Two of these run lengthwise through a survey drone and carry its camera bridge, battery cages and board deck. We need 60 a year. Everything is held by clamps bored 25.15 mm for a round member of 25 ±0.1 mm.

Measured from the nose end, the clamps are centred at 110 and 272 (bridge), 373 and 407 (front beam), 452 (front cage), 519.3 and 740.7 (deck), 783 and 817 (rear beam) and 1,050 mm (tail cage). An M3 screw tip from above must place those at 110, 272, 407, 452, 519.3, 783 and 1,050.

The tail cage also slides 135 mm aft, and reaches 32 mm past its clamp. In a 3 g landing it then loads each member with 20 N. The camera end puts 26 N on each at 165 mm. The beams are the supports; their clamps are 6 mm long. Used outdoors. We can't work carbon fibre.

The cage at its rearmost place sets both length and strength. Its clamp is then at 1,185 mm and its outer face at 1,217 mm, so the rail is 1,230 mm long.

The load acts 365 mm behind the last beam clamp: 20 N × 365 mm = 7.3 N m. Aluminium 6061-T6 tube of 25 × 0.8 mm has a section modulus of 357 mm³, which gives 20 MPa and about 1 mm of sag. The nose end sees less, 26 N × 205 mm = 5.3 N m. One rail weighs about 0.2 kg.

Drawn tube already fits the clamps, so the rail is only sawn, drilled and anodised. Seven 3.2 mm holes go through the top wall alone, and clear the tip of an M3 screw. They are drilled in one jig, because they set the position of everything on the rail. At the cage's rearmost place there is no hole, and its clamps hold by friction.

The part in build123d (millimetres):

```python
"""Rail."""

from build123d import *

TUBE_D, TUBE_WALL = 25, 0.8
INNER_Y = 205
RAIL_NOSE = -595
RAIL_L = 1230
RAIL_PIN_HOLE = 3.2
CLAMP_Y = 17
WEB_Y = 21.3
CAGE_YS = (-143, 455)
DECK_Y = 35
DECK_RIB_Y = 115
DECK_CLAMP_Y = DECK_RIB_Y - (WEB_Y - CLAMP_Y)
PINNED_YS = (CLAMP_Y - INNER_Y, CAGE_YS[0], DECK_Y - DECK_CLAMP_Y, INNER_Y - CLAMP_Y, CAGE_YS[1])  # a clamp of each beam, cage and of the deck
DAMPER_YS = (-485, -323)
UP = (Align.CENTER, Align.CENTER, Align.MIN)


def rail_holes():
    """Places along a rail, from its nose, of the clamps that are pinned to it."""
    return [y - RAIL_NOSE for y in (*DAMPER_YS, *PINNED_YS)]


with BuildPart() as rail:
    with BuildSketch(Plane.XZ):
        Circle(TUBE_D / 2)
        Circle(TUBE_D / 2 - TUBE_WALL, mode=Mode.SUBTRACT)
    extrude(amount=-RAIL_L)
    with Locations(*[(0, y, 0) for y in rail_holes()]):
        Cylinder(RAIL_PIN_HOLE / 2, TUBE_D, align=UP, mode=Mode.SUBTRACT)

result = rail.part
```
